A robot charges by driving its front against a dock, whose sprung pins press on two level contacts, one for each pole. This is one contact.

Datum: centre of the contact's back face, which lies on an insulating block.
- Dock pins: 4 mm tips, 25 mm to each side of the centre; they may land 4 mm off sideways and 5 mm off in height.
- The other pole's centre is 30 mm above or below; keep at least 10 mm between them.
- Block: two M5 screws from behind, 24 mm to each side, standing 8 mm out of it.
- Cable: an M5 ring lug against the back face at the centre; its screw reaches in 7.8 mm.
- 29.2 V, 20 A, outdoors.
- The front must be smooth wherever a pin can land.
- 20 a year.

The pins land almost exactly over the fixing screws, so through holes would put them on a screw's end. All three threads are therefore blind, from behind.

That sets the thickness. The screws reach in up to 8 mm, the M5 threads run 9.5 mm deep and the drill 11 mm. A 14 mm bar leaves 3 mm of metal beyond that, and about 1.7 mm under the drill's point.

Sideways a pin's edge can reach 25 + 4 + 2 = 31 mm, so the bar is 64 mm long. In height it can reach 7 mm, so 18 mm is enough and leaves 12 mm to the other pole.

Brass conducts well, taps cleanly and comes as flat bar. 18 x 14 mm is not a usual stock size, so a 20 x 15 mm bar is sawn to length, milled to size, drilled and tapped. Nickel plating keeps the face from tarnishing in the rain. The lug is clamped straight onto the brass, with no plastic in the joint to creep loose.

CAD program (CadQuery, mm):

```python
"""Charge contact. Two screws hold it on the block; a third, in the middle, clamps the cable's lug to it. Their holes are blind, so the dock's pins meet an unbroken face."""

import cadquery as cq

SIDES = (-1, 1)  # to either side of the centre, along x
TAP_DRILL = {3: 2.5, 4: 3.3, 5: 4.2, 6: 5.0, 8: 6.8, 16: 14.5}
CONTACT = (64, 18, 14)
CONTACT_SCREWS = [(s * 24, 0) for s in SIDES]
CONTACT_THREAD, CONTACT_DRILL = 9.5, 11  # blind from behind
ON_BASE = (True, True, False)


places = [*CONTACT_SCREWS, (0, 0)]
contact = (
    cq.Workplane("XY")
    .box(*CONTACT, centered=ON_BASE)
    .faces("<Z")
    .workplane(origin=(0, 0, 0))
    .pushPoints(places)
    .hole(TAP_DRILL[5], CONTACT_DRILL)
    .pushPoints(places)
    .hole(5, CONTACT_THREAD)
)

result = contact
```
